When the lower bay of a delivery robot is open, guests could reach the door's rail and rack beside it. This cover shuts them in, on the left and on the right, leaving no gap over 5 mm. Take x outward from the robot's centre plane and y from its middle. An upright's outer face at x = 171 has three M3 threads at y = −109, 119 mm apart, the lowest 23 mm above the sill. At y = −168.5 a flange of the upright reaches out to x = 185.5. The lower door's carrier slides vertically inside the cover, with its outer face at x = 188.5 and screw heads up to 191; the rack on it reaches back to y = −120. The upper door's carrier slides outside it, with its inner face at x = 196.5. The side cover's front edge is at y = −168.5 and turns in to x = 199.5. There are 281 mm of height, from the sill to 17 mm below a turning shaft.

The cover has to pass between two moving sheets, so it is thin and straight: an aluminium extrusion with 1.5 mm walls, cut to 278 mm.

From a 14 mm foot on the upright, one wall runs outward behind the lower carrier. A second runs forward between the carriers, with its outer face at x = 195. That leaves 1.5 mm to the upper carrier and 2.5 mm to the screw heads inside. At the front edge a short lip turns in to x = 190, 1.5 mm from the lower carrier, and stiffens the edge that hands can touch. Where the carriers have moved away, a slot of 4.5 mm stays open on either side of this nose.

The three 3.4 mm holes are symmetrical about half length. Turned end for end, the same piece fits the other side, so one section and one drilling jig serve both. Anodising gives the visible nose a hard black face without the thickness of paint in these narrow gaps.

The part in CadQuery (millimetres):

```python
"""Lower rail cover."""

import cadquery as cq

width = 420
length = 490
corner = 75
side_x, end_y = width / 2, length / 2
corner_y = end_y - corner
clear = {3: 3.4, 4: 4.5, 5: 5.5, 6: 6.6}  # ISO 273 medium
thin = 1.5
sill_top = 272
skin_y, skin_top = -corner_y + 1.5, 919
door_step = 15
upright_x = 167
upright_web = 4
seat_x = 177
block_h = 10
block_x = seat_x + block_h
shaft_z = 570
blade_x = side_x - door_step + 1.5
carrier_gap, cover_t, cover_back_y, cover_foot, cover_screw_y = 1.5, 1.5, -116, 14, -109  # each carrier passes the jamb in a slot of 4.5
cover_spans = {"Lower": (sill_top + 3, shaft_z - 17), "Upper": (shaft_z + 17, skin_top + 6)}
cover_screw_zs = {name: (bottom + 20, (bottom + top) / 2, top - 20) for name, (bottom, top) in cover_spans.items()}


def flank(x, datum=0):
    """Upright plane at x that looks right, with y and the height as coordinates."""
    return cq.Workplane("YZ", origin=(x, 0, -datum))


def rail_cover(name):
    """An extrusion that shuts in the lower door's rail, rack, buffers and switches. Its nose is the jamb between the two carriers. Origin: on the robot's axis, at half its length."""
    (bottom, top), foot, outside = cover_spans[name], upright_x + upright_web, blade_x - carrier_gap
    nose = block_x + thin + carrier_gap
    section = [
        (foot, cover_back_y - cover_t),
        (outside - cover_t, cover_back_y - cover_t),
        (outside - cover_t, skin_y + cover_t),
        (nose, skin_y + cover_t),
        (nose, skin_y),
        (outside, skin_y),
        (outside, cover_back_y),
        (foot + cover_t, cover_back_y),
        (foot + cover_t, cover_back_y + cover_foot),
        (foot, cover_back_y + cover_foot),
    ]
    cover = (
        cq.Workplane("XY")
        .polyline(section)
        .close()
        .extrude((top - bottom) / 2, both=True)
        .edges("|Z")
        .fillet(0.6)
    )
    screws = (
        flank(foot, (bottom + top) / 2)
        .pushPoints([(cover_screw_y, z) for z in cover_screw_zs[name]])
        .circle(clear[3] / 2)
        .extrude(5, both=True)
    )
    return cover.cut(screws)


result = rail_cover("Lower")
```
